First filter stage of a pool robot: it catches leaves and sand above 200 µm and holds 3 L. It nests in a finer basket. Datum: x from the centre plane, y rearward from midway between the axles, z up from the ground line.

- Outer basket: rim top at z 172, floor top at z 29. Inside at the rim it is 215 mm wide, from y 28 to about 164 in the middle; sides lean in by 1.2°, front and rear by 3°.
- Inlet: the outer basket's collar, 169 × 33 mm, centred on y 65, rises to z 45. A rubber flap with four plugs for 3.2 mm holes, at x ±20 and ±60, y 52, must close over it at z 56.
- Cover: rests at z 186, with 3 mm pegs at (±115, 64). Two tongues, 7.4 mm wide at x ±31.8, z 179.4 to 182.3, reach rearward and lift the basket. They stand on a skirt that hangs 0.3 mm inside the basket's rear wall, down to z 175.9 and out to x ±102, and shuts any opening there.

It carries 1 kg of wet debris. 15 m³/h; 20,000 a year.

A plastic frame can't be moulded with holes of 0.2 mm, so the filter is 180 µm polyester cloth, die-cut into four panels, with the frame moulded on to them. Polypropylene shrugs off pool chemicals and grips the cloth's edges.

Front and rear have two by two windows, each side one in each of two rows, with 7 mm bars between. That gives about 55,000 mm² of cloth, so 15 m³/h pass at 76 mm/s.

The 2 mm walls stand 2.6 mm off the outer basket, so water can leave the cloth. Above z 172 the wall steps out and shuts that gap, and ribs under the rim stand on the outer basket.

A sleeve slips over the inlet collar with 0.6 mm of room and carries the flap on its top. It doesn't seal: a little water slips down through that room past the cloth, with grains up to about 0.6 mm, which only the finer basket catches. So as drawn this stage misses its 200 µm. A ring of soft closed-cell foam must be added round the collar's foot, 3.5 mm thick and squeezed to the 2.6 mm between the two baskets' floors, to shut that way. Two of the ten small windows under the rear rim take the cover's tongues, and the cover's skirt shuts all ten, as they have no cloth.

About 204 × 112 × 152 mm inside, less the sleeve, holds 3.3 L. The mould needs four slides for the windows.

The part in CadQuery (millimetres):

```python
"""Inner basket."""

from math import atan2, cos, degrees, hypot, radians, sin, tan
import cadquery as cq

SIDES = (-1, 1)
DRAFT = 1
PLUG_HOLE = 3.2
INLET_X, INLET_Y = 80, (53, 77)
BASKET_X, BASKET_FRONT, FRONT_R = 110, 25, 11  # the outer basket's outline at RIM_Z; the inner basket's walls lie NEST further in
BASKET_REAR, CORNER_R, REAR_R = [(111, 148), (0, 177)], 34, 316  # the rear wall's corner and middle, before they are rounded
BASKET_DRAFT, SIDE_DRAFT, BASKET_WALL = 3, 1.2, 2
RIM, RIM_R = [(119, 12), (119, 152), (0, 183.2)], (14, 40, 322)
MESH_T, MESH_POCKET, MESH_R, MESH_Z, MESH_FRONT, MESH_SIDE, MESH_WRAP, MESH_LAP = 0.3, 0.1, 2, (41, 165), 95.5, (44.5, 125.5), 54, 3.5
REAR_WINDOW_X, BAR, BAR_Z, FRONT_DIP = 96.5, 7, 103, (32, 42, 5)  # the rear windows' reach; the front windows' head dips in the middle
BASKET_Z, RIM_Z, OUTER_RIM_Z, NEST, STEP, SLEEVE_TOP = 27, 186, 172, 4.6, 1.2, 56
FLAP_PLUGS = (-60, -20, 20, 60)
CLIP_Y = 43
COVER_PEG = (115, 64)
RIM_WINDOWS, RIM_PITCH, RIM_WINDOW_W, RIM_WINDOW_Z = 10, 21.2, 10.4, (176.5, 183)

FLOOR_Z = BASKET_Z + NEST  # the floor's underside


def together(parts):
    """Several parts on one stack."""
    return cq.Workplane("XY").newObject([part.val() for part in parts])


def twin(part):
    return [part, part.mirror("YZ")]


def lean(height, angle=DRAFT):
    return abs(height) * tan(radians(angle))


def bores(points, d, z0, z1):
    return cq.Workplane("XY", origin=(0, 0, z0)).pushPoints(points).circle(d / 2).extrude(z1 - z0)


def pane(x, y):
    """The corners of a rectangle between limits; a single number reaches that far both ways."""
    x, y = (v if isinstance(v, tuple) else (-v, v) for v in (x, y))
    return [(x[0], y[0]), (x[1], y[0]), (x[1], y[1]), (x[0], y[1])]


def cornered(points, offset, radii=0, grow=0, plane="XY"):
    """A polygon, given anticlockwise, with rounded corners, grown all round."""
    points = [cq.Vector(*p) for p in points]
    radii = radii if isinstance(radii, tuple) else [radii] * len(points)
    outline = cq.Workplane(plane).workplane(offset=offset)
    corners = zip(points[-1:] + points[:-1], points, points[1:] + points[:1], radii)
    for k, (before, p, after, r) in enumerate(corners):
        u, v = (p - before).normalized(), (after - p).normalized()
        turn = atan2(u.cross(v).z, u.dot(v))
        out = (u + v).cross(cq.Vector(0, 0, 1)).normalized()
        p, side = p + out * (grow / cos(turn / 2)), 1 if turn > 0 else -1
        r = max(r + side * grow, 0.4) if r else 0
        reach = r * tan(abs(turn) / 2)
        start, end = p - u * reach, p + v * reach
        outline = outline.lineTo(start.x, start.y) if k else outline.moveTo(start.x, start.y)
        if r:
            outline = outline.threePointArc(p - out * (side * r * (1 / cos(turn / 2) - 1)), end)
    return outline.close()


def skinned(*outlines):
    return cq.Workplane(obj=cq.Solid.makeLoft([outline.val() for outline in outlines], True))


def pad(x, y, z0, z1, r=0, grow=0):
    """A rib or block between limits at z0 that tapers toward z1."""
    return skinned(cornered(pane(x, y), z0, r, grow), cornered(pane(x, y), z1, r, grow - lean(z1 - z0)))


def plan_of(half, radii, z, grow=0.0):
    """A level outline that is symmetric about its last point."""
    ring = [*half, *[(-x, y) for x, y in half[-2::-1]]]
    return cornered(ring, z, (*radii, *radii[-2::-1]), grow)


def tilted(part):
    """Leans a part with the rear wall."""
    y = BASKET_REAR[0][1]
    return part.rotate((0, y, RIM_Z), (1, y, RIM_Z), -BASKET_DRAFT)


def basket_body(z0, z1, grow=0.0):
    """The rear wall and its corners have one section at every height, so that a flat cloth lies on them."""

    def level_at(z):
        x = BASKET_X - lean(1, SIDE_DRAFT) * (RIM_Z - z)
        front = BASKET_FRONT + lean(1, BASKET_DRAFT) * (RIM_Z - z)
        return cornered(pane(x, (front, 200)), z, FRONT_R, grow)

    rear = plan_of([(BASKET_REAR[0][0], -20), *BASKET_REAR], (FRONT_R, CORNER_R, REAR_R), 0, grow).extrude(230)
    return skinned(level_at(z0), level_at(z1)).intersect(tilted(rear))


def basket_windows(past=1.5):
    """The mesh windows in the front, rear, left and right wall, each set as it is drawn out sideways; they reach so far past the wall's inside."""
    low, high = rows = (MESH_Z[0] + 4.5, BAR_Z - BAR / 2), (BAR_Z + BAR / 2, MESH_Z[1] - 4.5)
    sill, head = high
    kept = basket_body(FLOOR_Z, RIM_Z + 1, -NEST - BASKET_WALL - past)

    def through(shape, y, r=4, kept=kept):
        return cornered(shape, -y[0], r, plane="XZ").extrude(y[0] - y[1]).cut(kept)

    (x0, x1), (d0, d1, dip) = (BAR / 2, MESH_FRONT - MESH_LAP), FRONT_DIP
    upper = [(x0, sill), (x1, sill), (x1, head), (d1, head), (d0, head - dip), (x0, head - dip)]
    front = [half for shape in (pane((x0, x1), low), upper) for half in twin(through(shape, (0, 50)))]
    rear = [half for z in rows for half in twin(through(pane((x0, REAR_WINDOW_X), z), (110, 190)))]
    # the cover's skirt shuts the small windows under its rim
    behind_step = basket_body(FLOOR_Z, RIM_Z + 1, -STEP - BASKET_WALL - 1)
    middles = [RIM_PITCH * (k - (RIM_WINDOWS - 1) / 2) for k in range(RIM_WINDOWS)]
    rear += [through(pane((x - RIM_WINDOW_W / 2, x + RIM_WINDOW_W / 2), RIM_WINDOW_Z), (125, 190), 2, behind_step) for x in middles]
    y = (MESH_SIDE[0] + MESH_LAP, MESH_SIDE[1] - MESH_LAP)
    sides = [cornered(pane(y, z), s * 85, 4, plane="YZ").extrude(s * 42).cut(kept) for s in SIDES for z in rows]
    return front + rear + sides


MESH_H = MESH_Z[1] - MESH_Z[0]
REAR_SLANT = (BASKET_REAR[0][0] - BASKET_REAR[1][0], BASKET_REAR[1][1] - BASKET_REAR[0][1])
REAR_ANGLE = degrees(atan2(REAR_SLANT[1], REAR_SLANT[0]))
REAR_FLAT = hypot(*REAR_SLANT) - REAR_R * tan(radians(REAR_ANGLE)) - CORNER_R * tan(radians(45 - REAR_ANGLE / 2))
# How far the cloth's inner face lies outside the basket's outline; shallow pockets in the mould's core locate it.
MESH_DEPTH = -NEST - BASKET_WALL - MESH_POCKET


def flat_mesh(width, origin, u, v, angle):
    """A flat-cut panel of cloth on the inside of a wall that faces (u, v)."""
    cloth = cq.Sketch().rect(width, MESH_H).vertices().fillet(MESH_R)
    plane = cq.Plane(origin=origin, xDir=(-v, u, 0), normal=(u, v, -lean(1, angle)))
    return cq.Workplane(plane).placeSketch(cloth).extrude(MESH_T)


def rear_mesh():
    """Cut flat, and bent round the mould's core and into both its corners."""
    bow, corner = REAR_R + MESH_DEPTH, CORNER_R + MESH_DEPTH

    def at(centre, r, angle):
        return (centre[0] + r * sin(radians(angle)), centre[1] + r * cos(radians(angle)))

    def flip(p):
        return (-p[0], p[1])

    bow_centre = (0, BASKET_REAR[1][1] - REAR_R / cos(radians(REAR_ANGLE)))
    x, y = at(bow_centre, bow - corner, REAR_ANGLE)
    corner_centre = (x + REAR_FLAT * cos(radians(REAR_ANGLE)), y - REAR_FLAT * sin(radians(REAR_ANGLE)))

    def bend(t):
        """The right end of the bow, then the start, middle and end of the corner."""
        angles = (REAR_ANGLE, (REAR_ANGLE + MESH_WRAP) / 2, MESH_WRAP)
        return [at(bow_centre, bow + t, REAR_ANGLE), *[at(corner_centre, corner + t, angle) for angle in angles]]

    (a, b, c, d), (e, f, g, h) = bend(0), bend(MESH_T)
    cloth = (
        cq.Workplane("XY", origin=(0, 0, MESH_Z[0]))
        .moveTo(*flip(d))
        .threePointArc(flip(c), flip(b))
        .lineTo(*flip(a))
        .threePointArc(at(bow_centre, bow, 0), a)
        .lineTo(*b)
        .threePointArc(c, d)
        .lineTo(*h)
        .threePointArc(g, f)
        .lineTo(*e)
        .threePointArc(at(bow_centre, bow + MESH_T, 0), flip(e))
        .lineTo(*flip(f))
        .threePointArc(flip(g), flip(h))
        .close()
        .extrude(MESH_H)
        .edges()
        .filter(lambda edge: edge.Length() < 2 * MESH_T)
        .fillet(MESH_R)
    )
    return tilted(cloth)


def mesh_panels():
    """The panels as they lie on the inside of the walls."""
    z = sum(MESH_Z) / 2
    front_y = BASKET_FRONT - MESH_DEPTH + lean(RIM_Z - z, BASKET_DRAFT)
    side_x = BASKET_X + MESH_DEPTH - lean(RIM_Z - z, SIDE_DRAFT)
    front = flat_mesh(2 * MESH_FRONT, (0, front_y, z), 0, -1, BASKET_DRAFT)
    sides = [flat_mesh(MESH_SIDE[1] - MESH_SIDE[0], (s * side_x, sum(MESH_SIDE) / 2, z), s, 0, SIDE_DRAFT) for s in SIDES]
    return [front, *sides, rear_mesh()]


def sleeve(grow=0.0):
    """The room under the basket's sleeve, or with grow the sleeve's outside. It slips over the outer basket's, which is the inlet collar."""
    over = 2.5 + BASKET_WALL + 0.6
    return pad(INLET_X, INLET_Y, FLOOR_Z - 1 + grow, SLEEVE_TOP - BASKET_WALL + grow, 5, over + grow)


def make_inner_basket():
    """A frame that is moulded on to its four panels of mesh."""
    ribs = [pad((x - 0.9, x + 0.9), (125, 190), RIM_Z - 1, OUTER_RIM_Z) for x in (RIM_PITCH * (k - RIM_WINDOWS / 2) for k in range(RIM_WINDOWS + 1))]
    ribs += [pad(125, (y - 0.9, y + 0.9), RIM_Z - 1, OUTER_RIM_Z) for y in (CLIP_Y + 4, 70, 105)]
    rib_reach = basket_body(OUTER_RIM_Z, RIM_Z, 4)
    return (
        basket_body(FLOOR_Z, RIM_Z, -NEST)
        .union(plan_of(RIM, RIM_R, RIM_Z - BASKET_WALL).extrude(BASKET_WALL))
        # its wall steps out and shuts the gap between the baskets
        .union(basket_body(OUTER_RIM_Z, RIM_Z, -STEP))
        .union(together([rib.intersect(rib_reach) for rib in ribs]))
        .cut(basket_body(OUTER_RIM_Z + BASKET_WALL, RIM_Z + 1, -STEP - BASKET_WALL))
        .cut(basket_body(FLOOR_Z + BASKET_WALL, RIM_Z + 1, -NEST - BASKET_WALL))
        .union(sleeve(BASKET_WALL))
        .cut(sleeve())
        .cut(cornered(pane(INLET_X - 2, (INLET_Y[0] + 4, INLET_Y[1] + 2)), SLEEVE_TOP - 3, 4).extrude(4))
        .cut(bores([(x, INLET_Y[0] - 1) for x in FLAP_PLUGS], PLUG_HOLE, SLEEVE_TOP - 3, SLEEVE_TOP + 1))
        .cut(bores([(s * COVER_PEG[0], COVER_PEG[1]) for s in SIDES], 3.3, RIM_Z - BASKET_WALL - 0.5, RIM_Z + 1))
        .cut(together(basket_windows()))
        .cut(together(mesh_panels()))
    )


result = make_inner_basket()
```
